Design the right-hand support for a 10 inch touch screen on a robot's deck. A mirrored one stands at the left.

Datum: floor, midway between the axles; x right, y forward, z up, mm. The deck's top is z 135; M3 screws come up through it at (111, -85) and (111, -67). The screen sits in a sheet cradle whose back is a plane rising forward at 45 degrees through (y, z) = (-137.9, 179.9). M3 studs stand out of that back at x 96, 12.75 and 52.5 up the slope from this point. Their nuts go on from below with a socket driver 10 across, square to the slope, before the supports are screwed to the deck.

Screen, cradle and leads weigh up to 0.7 kg. In a collision they push forward with 30 N, half of it here, at z 240.

Customers may later want to pass a lead through the side, so provide for an opening about 50 x 14. Keep between x 85 and 122. 200 a year.

The 15 N acts 105 mm above the deck, which is 1.6 N m in the plane of an upright plate. A 2 mm sheet of 5052-H32 carries that easily, so access and bends decide the shape.

The plate stands at x 119.5. A foot folds inward along the deck, 57 mm long, with two press-in nuts for the screws from below. Two tabs fold inward along the 45 degree slope under the cradle, 13.5 and 17 mm wide, one for each stud. They reach in to x 89, while the foot stops at x 102. The stud at x 96 therefore leaves 6 mm beside the foot, and the driver gets past. The plate is notched between the tabs, so each bends on its own.

For a later lead, an obround of 51 x 14 mm is scored 0.3 mm deep on the outside. The plate stays closed until someone drills along the line. With straight edges, the opening would then leave strips of only 2.2 mm to the plate's rear edge and 1.7 mm to its front edge, and a drill on the line would eat into both. The plate therefore swells beside the obround, below the tabs' bends, by 5.0 mm at its rear edge and 5.4 mm at its front edge, which leaves 7 mm at either end. A three-cornered window below it and a slot in the foot complete the piece.

The model, in build123d:

```python
"""Right display bracket."""

from math import cos, radians, sin, tan
from build123d import *

SIDES = (-1, 1)
SUBTRACT = Mode.SUBTRACT
T, BEND_R = 2, 2
BEND = T + BEND_R  # from a bend's outer corner to the flat
CLEAR_M3 = 3.4
CLINCH_HOLE = 4.2
KNOCK_OUT_W, KNOCK_OUT_BRIDGES = 14, (10, 5)  # the middle and the end bridges
SCORE_W, SCORE_DEPTH = 0.6, 0.3  # the hairline round a knock-out is scored, not cut through
DECK_Z = 135
SKIRT_X = 137.5
DISPLAY_AT = (-145, 187)
DISPLAY_ANGLE = 45
DISPLAY_SIZE = (245, 152, 8)
CRADLE_BACK = -DISPLAY_SIZE[2] - T
BRACKET_X, BRACKET_Y, BRACKET_LEAN, BRACKET_IN_X = 119.5, (-116, -59), 21, 102
BRACKET_TABS, BRACKET_NOTCH_W, BRACKET_SLOT_X, BRACKET_SLOT_Y = ((6, 19.5), (44, 61)), -21, 109, (-111, -93)
BRACKET_WINDOW, BRACKET_KNOCK_OUT_AT, BRACKET_KNOCK_OUT_L = ((-108, 144), (-77, 144), (-85.5, 166.5)), (-102.5, 176.5), 51
BRACKET_REAR_SWELL, BRACKET_FRONT_SWELL = (-129.5, 159.5, 10), (-76.5, 195.5, 10)  # they leave 7 mm of sheet at either end of the knock-out
TAB_IN_X, CRADLE_STUD_X = 89, 96  # a socket driver passes the foot
BRACKET_SCREW_X, BRACKET_SCREW_Y = 111, (-85, -67)  # driven from below, through the deck


def leaning(y, z, angle):
    """A plane across the robot through (y, z), which rises forward at that angle."""
    return Plane(origin=(0, y, z), x_dir=(1, 0, 0), z_dir=(0, -sin(radians(angle)), cos(radians(angle))))


DISPLAY = leaning(*DISPLAY_AT, DISPLAY_ANGLE)


def side_view(plane, s, w=0):
    """(y, z) of the point s along a leaning plane and w above it."""
    point = plane.from_local_coords((0, s, w))
    return point.Y, point.Z


def both_sides(x, *ys):
    return [(side * x, y) for side in SIDES for y in ys]


BRACKET_SCREWS = both_sides(BRACKET_SCREW_X, *BRACKET_SCREW_Y)
CRADLE_STUDS = both_sides(CRADLE_STUD_X, *(sum(tab) / 2 for tab in BRACKET_TABS))


def outline(*corners):
    """A polygon through (x, y) corners; a third number rounds that corner."""
    points = [Vector(c[0], c[1]) for c in corners]
    if sum(a.cross(b).Z for a, b in zip(points, points[1:] + points[:1])) < 0:
        points.reverse()
    with BuildSketch() as sketch:
        Polygon(*points, align=None)
        for x, y, radius in (c for c in corners if len(c) == 3):
            fillet(sketch.vertices().sort_by_distance((x, y, 0))[0], radius)
    return sketch.sketch


def bent_section(*corners, radius=BEND_R, thickness=T):
    """The section of a folded sheet: the corners run along one face, and the metal lies to their left."""
    points = [Vector(c) for c in corners]
    normals = [Vector(0, 0, 1).cross(b - a).normalized() for a, b in zip(points, points[1:])]
    near, far = [], []
    for point, before, after in zip(points, normals[:1] + normals, normals + normals[-1:]):
        other, turn = point + (before + after) * (thickness / (1 + before.dot(after))), before.cross(after).Z
        radii = [[], []] if abs(turn) < 1e-6 else [[radius + thickness], [radius]] if turn > 0 else [[radius], [radius + thickness]]
        near.append((point.X, point.Y, *radii[0]))
        far.append((other.X, other.Y, *radii[1]))
    return outline(*near, *reversed(far))


def holes(diameter, places):
    with BuildSketch() as sketch:
        with Locations(*places):
            Circle(diameter / 2)
    return sketch.sketch


def knock_out(at, angle, length):
    """The hairline round an obround, broken by six bridges."""
    middle, end = KNOCK_OUT_BRIDGES
    with BuildSketch() as sketch:
        SlotOverall(length, KNOCK_OUT_W)
        SlotOverall(length - 2 * SCORE_W, KNOCK_OUT_W - 2 * SCORE_W, mode=SUBTRACT)
        Rectangle(middle, 2 * KNOCK_OUT_W, mode=SUBTRACT)
        with GridLocations(length - KNOCK_OUT_W - end, 0, 2, 1):
            Rectangle(end, 2 * KNOCK_OUT_W, mode=SUBTRACT)
    return Pos(at) * Rot(0, 0, angle) * sketch.sketch


lean, bend_w = tan(radians(BRACKET_LEAN)), CRADLE_BACK - BEND
rear_y, front_y = (y - BEND * lean for y in BRACKET_Y)
(s0, s1), (s2, s3) = BRACKET_TABS
with BuildPart() as bracket:
    with BuildSketch(Plane.YZ.offset(BRACKET_X)):
        add(outline((rear_y, DECK_Z + BEND), (front_y, DECK_Z + BEND), BRACKET_FRONT_SWELL, side_view(DISPLAY, s3, bend_w), side_view(DISPLAY, s2, bend_w),
                    (*side_view(DISPLAY, s2 - 3, BRACKET_NOTCH_W), 1), (*side_view(DISPLAY, s1 - 1, BRACKET_NOTCH_W), 1),
                    side_view(DISPLAY, s1, bend_w), side_view(DISPLAY, s0, bend_w), BRACKET_REAR_SWELL))
        add(outline(*((*corner, 2) for corner in BRACKET_WINDOW)), mode=SUBTRACT)
    extrude(amount=-T)
    extrude(Plane.YZ.offset(BRACKET_X) * knock_out(BRACKET_KNOCK_OUT_AT, DISPLAY_ANGLE, BRACKET_KNOCK_OUT_L), -SCORE_DEPTH, mode=SUBTRACT)
    foot = bent_section((BRACKET_IN_X, DECK_Z), (BRACKET_X, DECK_Z), (BRACKET_X, DECK_Z + 2 * BEND)) & outline(
        (0, 0), (SKIRT_X, 0), (SKIRT_X, DECK_Z + BEND), (0, DECK_Z + BEND))
    extrude(Plane.XZ.offset(-rear_y) * foot, rear_y - front_y)
    fillet(bracket.edges().filter_by(Axis.Z).group_by(Axis.X)[0], 3)
    tab = bent_section((BRACKET_X, bend_w - BEND), (BRACKET_X, CRADLE_BACK), (TAB_IN_X, CRADLE_BACK)) & outline(
        (0, bend_w), (SKIRT_X, bend_w), (SKIRT_X, 0), (0, 0))
    for start, end in BRACKET_TABS:
        extrude(DISPLAY * (Plane.XZ.offset(-start) * tab), start - end)
    with BuildSketch(DISPLAY.offset(CRADLE_BACK)):
        add(holes(CLEAR_M3, CRADLE_STUDS))
    with BuildSketch(Plane.XY.offset(DECK_Z + T)):
        with Locations((BRACKET_SLOT_X, sum(BRACKET_SLOT_Y) / 2)):
            SlotCenterToCenter(BRACKET_SLOT_Y[1] - BRACKET_SLOT_Y[0], CLEAR_M3, rotation=90)
        add(holes(CLINCH_HOLE, BRACKET_SCREWS))
    extrude(amount=-T, mode=SUBTRACT)

result = bracket.part
```
